This part closes the back of a small humanoid robot's trunk, ties its hip and shoulder trays together and carries the controller, a switch and the tail; 20 are needed a year. From the middle of the hip axis (x to the robot's left, z up), the trays take M3 screws at x ±28.5, z 0 and 68, two battery posts take M3 at x ±40, z 34, the board's five M3 studs stand at x ±32, z 15 and 53, and at x 7.7, z 30, and the M6 switch sits at x 0, z 68. The tail's bracket has four 2.2 mm holes on a 14 mm circle about x 0, z −11 and brings 1.3 N m of bending when the stretched tail stalls; a battery inlet at x 16, z 37.6, a fuse at x 31, z 34 and a serial port at x −32, z 30 must be reached from behind, a grommeted battery lead passes at x −42.5, z 46, and two tail leads come out below.

Everything bolts to one plane, so a flat 2 mm plate of 5052 does the job, laser-cut with all its windows in one pass. It is 95 mm wide, with a 28 mm tongue running down to z −27 past the tail's bracket. If the tongue alone took the tail's 1.3 N m, it would see 1,300 / (24 × 2² / 6) = 81 MPa across two of the tail's screw holes, well under the 193 MPa yield.

The tail's four holes are tapped M2 in the plate, so no nuts are needed behind it. The inlet's window, 16.4 by 9 mm, has two bevelled corners to follow the plug's shell. The battery lead's grommet hole opens to the plate's edge through a 10 mm slot, so grommet and lead slip out sideways together. Four 28 by 3 mm slots ventilate the board. Two small slots near the tongue's end take cable ties, which keep a pull on the tail leads off their plugs.

The model, in CadQuery:

```python
"""Back plate, drawn flat: x runs to the robot's left, y up from the hip axis, and z forward from the plate's rear face."""

import cadquery as cq

THICK = 2.0
NOTCH_R = 0.8
M3_CLEAR = 3.4
CLINCH_HOLE = 4.2
GEAR_TOP = 16.5
BOLT_R = 7
BOLTS = [(BOLT_R, 0), (0, BOLT_R), (-BOLT_R, 0), (0, -BOLT_R)]
FRAME_HALF, BEND_PLAY = 47.5, 0.5
PITCH_X = FRAME_HALF - THICK - BEND_PLAY - GEAR_TOP
SHOULDER_Z = 68
SPACERS = [(-PITCH_X, 0), (PITCH_X, 0)]
BACK_TOP, TAIL_Z, TONGUE_W, TONGUE_END = 80, -11, 28, -27
TONGUE_TIE_X = 7.5
TIE_BRIDGE = 4
VENT, VENT_PITCH, VENTS, VENT_X = (28, 3), 8, 4, -12  # behind the board
BAY_Z = SHOULDER_Z / 2
GROMMET_HOLE = 13
GROMMET_BORE = 10
GROMMET_D = 16
PACK_GROMMET = (-42.5, 12)  # from the middle of the board; it stays on the pack's lead, and slips sideways out of its notch
SWITCH_HOLE = 6.2
BOARD_SCREWS = [(x, y) for x in (-32, 32) for y in (-19, 19)] + [(7.7, -4)]  # the fifth takes the push and pull of the battery's plug
INLET_AT, FUSE_AT, SERIAL_AT = (16, 3.6), (31, 0), (-32, -4)  # on the board's back, reached through the back plate
FUSE_WINDOW, SERIAL_WINDOW = (9, 19), (5, 10)
INLET_WINDOW, INLET_KEY = (16.4, 9), 2.5  # 0.4 round the shell of an XT60, with its two bevelled corners
POST_X = 40
POSTS = [(-POST_X, 0), (POST_X, 0)]
TIE_SLOT = (4.2, 1.6)  # for a 2.5 mm cable tie


def bay(at):
    return cq.Workplane("XY", origin=(at[0], BAY_Z + at[1], 0))


# Ties the two frames together, and carries the board, the switch and the tail
tongue = cq.Workplane("XY", origin=(0, TAIL_Z, 0)).rect(TONGUE_W, 2 * (TAIL_Z - TONGUE_END)).extrude(THICK)
piece = (
    cq.Workplane("XY", origin=(0, TAIL_Z, 0))
    .box(2 * FRAME_HALF, BACK_TOP - TAIL_Z, THICK, centered=(True, False, False))
    .union(tongue)
    .edges("|Z")
    .fillet(4)
    .faces(">Z")
    .workplane(origin=(VENT_X, BAY_Z, 0))
    .rarray(VENT_PITCH, 1, VENTS, 1)
    .slot2D(*VENT, 90)
    .cutThruAll()
    .faces(">Z")
    .workplane(origin=(0, TONGUE_END + TIE_BRIDGE, 0))
    .rarray(2 * TONGUE_TIE_X, 1, 2, 1)
    .slot2D(*TIE_SLOT)
    .cutThruAll()
)

inlet = (
    bay(INLET_AT)
    .rect(*INLET_WINDOW)
    .extrude(THICK)
    .edges("|Z and <X")
    .chamfer(INLET_KEY)
    .edges("|Z")
    .fillet(NOTCH_R)
)
piece = piece.cut(inlet)
for at, size in ((FUSE_AT, FUSE_WINDOW), (SERIAL_AT, SERIAL_WINDOW)):
    piece = piece.cut(bay(at).rect(*size).extrude(THICK).edges("|Z").fillet(NOTCH_R))

notch = (
    bay(PACK_GROMMET)
    .circle(GROMMET_HOLE / 2)
    .extrude(THICK)
    .union(bay(PACK_GROMMET).center(-GROMMET_D / 2, 0).rect(GROMMET_D, GROMMET_BORE).extrude(THICK))
)
notch_y = BAY_Z + PACK_GROMMET[1]
mouth = cq.selectors.BoxSelector(
    (-FRAME_HALF - 0.1, notch_y - GROMMET_BORE, 0),
    (-FRAME_HALF + 0.1, notch_y + GROMMET_BORE, THICK),
)
piece = piece.cut(notch).edges(mouth).fillet(0.5)

screws = [(x, z) for row, z in ((SPACERS, 0), (SPACERS, SHOULDER_Z), (POSTS, BAY_Z)) for x, _ in row]
result = (
    piece.faces(">Z")
    .workplane(origin=(0, 0, 0))
    .pushPoints(screws)
    .hole(M3_CLEAR)
    .pushPoints([(x, BAY_Z + y) for x, y in BOARD_SCREWS])
    .hole(CLINCH_HOLE)
    .pushPoints([(0, SHOULDER_Z)])
    .hole(SWITCH_HOLE)
    .pushPoints([(x, TAIL_Z + y) for x, y in BOLTS])
    .hole(2)
)
```
